- Curved back wall of the guard over a robot turret's cables and swivel motor; it turns with the turret.
- Origin: swivel axis at floor level, x forward, mm.
- Top sheet above: underside at z = 266, with a round rear edge of R157 about (−71, 0).
- Side walls: 2 thick, outer faces at y = ±96, rear ends at x = −195.
- Turret deck inside: Ø344, top at z = 198.
- Fixed base below: a lid with its top at z = 178 and screw heads up to z = 186. The wall sweeps over this region.
- Coolant splash and light knocks; no working load.
- Yearly need: 400.

A wall with one curve and no load is a job for sheet: 2 mm DC01, cut flat by laser and rolled. The outer radius of 157 mm follows the top sheet's edge.

The arc spans 74°, which ends it at y = ±94.5 mm and leaves a gap of 0.6 mm at each corner, which the weld closes. An arc of 73° would end only 0.6 mm inside the inner faces of the side walls, but these end short of the curve, so the gap at each corner would be almost 2 mm. That is as wide as the sheet is thick, too much for a sound corner weld. The blank is about 201.5 mm long.

The height is 77 mm, from the top sheet down to z = 189. There the edge hangs 9 mm below the deck's top, so splash cannot run straight in, and still passes 3 mm above the level of the base's screw heads. The wall is painted after welding.

CAD program (build123d, mm):

```python
"""Rear skirt."""

from math import cos, radians, sin
from build123d import *

def level(z):
    return Plane.XY.offset(z)


def moved(plane, u, v, w=0):
    return Plane(plane.from_local_coords((u, v, w)), plane.x_dir, plane.z_dir)


def rect(u0, u1, v0, v1, r=0):
    return [(u0, v0, r), (u1, v0, r), (u1, v1, r), (u0, v1, r)]


COVER_TOP = 268
COVER_FROM = 189
COVER_T = 2
COVER_R = 157
COVER_CENTRE = (-71, 0)


def outline(plane, corners):
    """A polygon; a third number rounds that corner."""
    if sum(a[0] * b[1] - a[1] * b[0] for a, b in zip(corners, [*corners[1:], corners[0]])) < 0:
        corners = corners[::-1]
    with BuildSketch(plane) as sketch:
        Polygon(*[c[:2] for c in corners], align=None)
        for u, v, *radius in corners:
            if any(radius):
                fillet(sketch.vertices().sort_by_distance((u, v, 0))[0], radius[0])
    return sketch.sketch


def spin(plane, profile, mode=Mode.ADD, start=0, arc=360):
    """Revolves a profile of (radius, height) about the plane's normal."""
    out = plane.x_dir * cos(radians(start)) + plane.y_dir * sin(radians(start))
    return revolve(outline(Plane(plane.origin, out, out.cross(plane.z_dir)), profile), Axis(plane.origin, plane.z_dir), arc, mode=mode)


REAR_SKIRT_ARC = 74  # leaves 0.6 mm at each corner for the weld

with BuildPart() as skirt:
    spin(moved(level(0), *COVER_CENTRE), rect(COVER_R - COVER_T, COVER_R, COVER_FROM, COVER_TOP - COVER_T), start=180 - REAR_SKIRT_ARC / 2, arc=REAR_SKIRT_ARC)

result = skirt.part
```
